We need a link between the vertical ram of a dispensing head and the bar that carries its tools, so that the whole row comes off in one piece. Datum: the ram's front face, on the centre line at its lower end; z up.

The ram is 84 wide, with M5 threads at x ±19, z 81 and x ±35, z 15, and 4 mm dowels at (-22, 15) and (35, 38). The bar is 12 thick and 60 high, with its top at z = -12. It has M5 threads at x ±39, z -40 and -62, and dowels at x ±20, z -37; its screws come from the ram's side.

When the ram is fully up, everything above z = 15 is inside a hood that leaves 9.5 mm in front of the ram. Tools and bar weigh 6 kg, 61 mm in front of the ram. 20 a year.

The hood sets the thickness: 8 mm leaves 1.5 mm of air when the ram is up. For the same reason the four ram screws sit in counterbores 5 mm deep, flush with the front. That leaves 3 mm under each head, which is enough here. The tools' moment is only 59 N x 0.061 m = 3.6 N m, spread over screws 66 mm apart in height.

The plate is 96 mm wide and 164 high. Its lower end covers the full height of the bar, and the bar's screws pass through it from behind, below the end of the ram, where a key reaches them with the tools in place.

Two pairs of dowel holes let the row come back to its taught position. I mill the plate from 6061 flat bar in two set-ups and anodise it, with these holes masked.

The model, in CadQuery:

```python
"""Tool plate. z is up and the front faces -y; the brief's datum, at the lower end of the ram's front face, is (0, -116, -138) here."""

import cadquery as cq

BOTH = (-1, 1)
CLEAR = {3: 3.4, 4: 4.5, 5: 5.5, 6: 6.6, 8: 9}
COUNTERBORE = {3: 6, 4: 8, 5: 10}
RAM_Y = -104
RAM_T = 12
TOOL_PLATE_DOWELS = [(-22, -123), (35, -100)]
TOOL_PLATE_W, TOOL_PLATE_T, TOOL_PLATE_TOP = 96, 8, -46
TOOL_PLATE_SCREWS = [(s * x, z) for x, z in ((19, -57), (35, -123)) for s in BOTH]
TOOL_PLATE_Y = RAM_Y - RAM_T
BAR_Z = -180
BAR_H = 60
BAR_BACK = TOOL_PLATE_Y - TOOL_PLATE_T
BAR_SCREWS, BAR_DOWELS = [(a * 39, BAR_Z + z) for a in BOTH for z in (-20, 2)], [(s * 20, BAR_Z + 5) for s in BOTH]

bottom = BAR_Z - BAR_H / 2

plate = (
    cq.Workplane("XZ", origin=(0, TOOL_PLATE_Y, (bottom + TOOL_PLATE_TOP) / 2))
    .rect(TOOL_PLATE_W, TOOL_PLATE_TOP - bottom)
    .extrude(TOOL_PLATE_T)
    .edges("|Y")
    .fillet(3)
    .copyWorkplane(cq.Workplane("XZ", origin=(0, BAR_BACK, 0)))
    .pushPoints(TOOL_PLATE_SCREWS)
    .cboreHole(CLEAR[5], COUNTERBORE[5], 5)
    .pushPoints(BAR_SCREWS)
    .hole(CLEAR[5])
    .pushPoints(BAR_DOWELS + TOOL_PLATE_DOWELS)
    .hole(4)
)

result = plate
```
